A small centrifugal pump hangs in a water tank, and this part closes its chamber from above. Datum, mm: shaft axis, chamber's top, z up. The chamber's outline is a half circle of radius 51.5 about y -3.5 on the right and one of 58.5 about y 3.5 on the left, running out to an 18 mm outlet at (115, 43). The casing has a 6.5 land round it, a gasket squeezed to 1.6, and holes for 3.5 screws at (39.5, -47.4), (58.2, 6.8), (-2.3, 69.6), (-57.2, 36.6), (-58.4, -27.5), (-11.5, -61.6), (99.7, 27.7), (136.5, 41.1), (66, 64). A pipe, M24x1.5 for 12, rises from the outlet. The pump hangs from a glass-filled PP column, 46 across, its foot at z 3. An 18.1 PTFE bush, 14 long, with a flatted 24x4 flange, enters from below. The impeller turns 2 below. Shut-off pressure is 1.1 bar. 5,000 a year.

At shut-off, 1.1 bar on the chamber's 116 cm² pushes up with at most 0.11 x 11,600 = 1.3 kN, or on average about 140 N for each of nine screws. The cover is injection moulded in PP-GF30, which is stiff and welds to the column. Its plate is 3 mm thick. A 10 mm high rim follows the chamber's outline and keeps the gasket squeezed between the screws, and six ribs run from the column's socket to screw bosses. That socket is 12 mm deep, and the column is welded in on a mandrel that holds the bush's seat true to the column's head. The seat is held to 18 mm, +0/-0.12, so that the 18.1 mm bush always presses in. Its flange lies in a 4 mm deep pocket with a flat. This is twice the gap to the impeller, so a bush that works loose still can't turn. The delivery pipe screws into a boss over the outlet.

CAD program (build123d, mm):

```python
"""Casing cover."""

import math
from build123d import *

WALL, DRAFT, SEAT_DRAFT = 3, 1, 0.55
RIB = 2.2
CHAMBER_H = 16
GASKET_GAP = 1.6
TONGUE_R, VOLUTE_RISE, LAND, SCREW_OFF, COVER_RIM, CASING_SCREW_L = 48, 14, 6.5, 7.6, 10, 16
COLUMN_D = 46
SOCKET_H = 12
GUIDE_D = 18
GUIDE_H = 14
GUIDE_FLANGE = 24
GUIDE_LIP = 4
GUIDE_FLAT = 2
PIPE_BORE = 18
PIPE_THREAD = 24
PUMP_OUTLET = (115, 43)
PILOT = 2.7
BOSS_D = 7.5
OUTWARD = (Align.MIN, Align.CENTER)


def tan(degrees):
    return math.tan(math.radians(degrees))


def polar(radius, degrees, centre=(0, 0)):
    return centre[0] + radius * math.cos(math.radians(degrees)), centre[1] + radius * math.sin(math.radians(degrees))


VOLUTE = [((0, s * VOLUTE_RISE / 4), TONGUE_R + VOLUTE_RISE * (2 + s) / 4) for s in (-1, 1)]  # two half circles: centre, radius
CASING_SCREWS = [polar(r + SCREW_OFF, a, c) for (c, r), angles in zip(VOLUTE, ((-48, 10), (92, 150, 208, 260))) for a in angles]
CASING_SCREWS += [polar(PIPE_BORE / 2 + SCREW_OFF + 5, a, PUMP_OUTLET) for a in (-135, -5)] + [(66, 64)]


def turned(points):
    """A round body from its outline (radius, z), closed along the axis."""
    with BuildPart() as body:
        with BuildSketch(Plane.XZ):
            with BuildLine():
                Polyline((0, points[0][1]), *points, (0, points[-1][1]), close=True)
            make_face()
        revolve(axis=Axis.Z)
    return body.part


def peg(d, z0, z1, lean=DRAFT):
    """A boss or cored hole that narrows from z0 to z1."""
    return turned([(d / 2, z0), (d / 2 - abs(z1 - z0) * tan(lean), z1)])


def with_flats(d, flat, flats):
    """A circle with flats, the first toward +x."""
    with BuildSketch() as section:
        Circle(d / 2)
        with PolarLocations(d / 2 - flat, flats):
            Rectangle(d, d, align=OUTWARD, mode=Mode.SUBTRACT)
    return section.sketch


def flatted(d, flat, z0, z1, lean=0, flats=1):
    with BuildPart() as rod:
        with BuildSketch(Plane.XY.offset(z0)):
            add(with_flats(d, flat, flats))
        extrude(amount=z1 - z0, taper=lean)
    return rod.part


def rib(a, b, z0, z1, width=RIB):
    """A drafted rib from a to b, with its root at z0."""
    with BuildPart() as wall:
        with BuildSketch(Plane.XY.offset(z0)):
            with Locations(Location(((a[0] + b[0]) / 2, (a[1] + b[1]) / 2), math.degrees(math.atan2(b[1] - a[1], b[0] - a[0])))):
                Rectangle(math.dist(a, b), width)
        extrude(amount=z1 - z0, taper=0.7)
    return wall.part


def volute(grow=0, ears=False):
    """Plan of the pump chamber: a spiral that runs out to the delivery pipe."""
    (small, r0), (large, r1) = VOLUTE
    tongue, bottom, top = polar(r0, 66, small), (0, small[1] - r0), (0, large[1] + r1)
    end = [polar(PIPE_BORE / 2, a, PUMP_OUTLET) for a in (-95, -5, 85)]
    with BuildSketch() as plan:
        with BuildLine():
            ThreePointArc(tongue, polar(r0, 0, small), bottom)
            ThreePointArc(bottom, polar(r1, 180, large), top)
            Line(top, end[2])
            ThreePointArc(*end)
            Line(end[0], tongue)
        make_face()
        fillet(plan.vertices().sort_by_distance(tongue)[0], 1.2)
        if grow:
            offset(amount=grow)
        if ears:
            with Locations(*CASING_SCREWS):
                Circle(LAND + 0.5)
    return plan.sketch


def chamber(grow=0, narrow=-CHAMBER_H, wide=-GASKET_GAP):
    """The plan, grown, with draft between two levels."""
    with BuildPart() as bowl:
        for z, draft in ((wide, 0.4), (narrow, 0.1)):
            with BuildSketch(Plane.XY.offset(z)):
                add(volute(grow + draft))
        loft(ruled=True)
    return bowl.part


top, cup = WALL + SOCKET_H, COLUMN_D + 2 * SOCKET_H * tan(DRAFT)
with BuildPart() as cover:
    with BuildSketch():
        add(volute(LAND, ears=True))
    extrude(amount=WALL)
    add(chamber(WALL + 1.8, WALL + COVER_RIM, WALL))  # this rim keeps the gasket squeezed between the screws
    add(chamber(1.8, WALL, WALL + COVER_RIM), mode=Mode.SUBTRACT)
    add([rib(polar(COLUMN_D / 2, math.degrees(math.atan2(y, x))), (x, y), WALL, WALL + 7) for x, y in CASING_SCREWS[:6]])
    add(peg(cup + 2 * WALL, WALL, top))
    add(peg(cup, top, WALL), mode=Mode.SUBTRACT)  # the column is welded in here, on a mandrel that holds the bush's seat true to its head
    add(turned([(GUIDE_FLANGE / 2 + WALL, WALL), (GUIDE_D / 2 + WALL, GUIDE_LIP + 2 * WALL), (GUIDE_D / 2 + WALL - 0.1, GUIDE_H)]))
    add(peg(GUIDE_D, 0, GUIDE_H, 0), mode=Mode.SUBTRACT)
    add(flatted(GUIDE_FLANGE + 0.3, GUIDE_FLAT, 0, GUIDE_LIP, SEAT_DRAFT), mode=Mode.SUBTRACT)
    with Locations(PUMP_OUTLET):
        add(peg(PIPE_THREAD + 6, WALL, top))
        add(turned([(PIPE_BORE / 2, 0), (PIPE_BORE / 2, WALL), (PIPE_THREAD / 2, WALL), (PIPE_THREAD / 2, top)]), mode=Mode.SUBTRACT)
    with Locations(*CASING_SCREWS):
        add(peg(BOSS_D, WALL, CASING_SCREW_L - 1))
        add(peg(PILOT + 0.1, 0, CASING_SCREW_L - 3.5, SEAT_DRAFT), mode=Mode.SUBTRACT)

result = cover.part
```
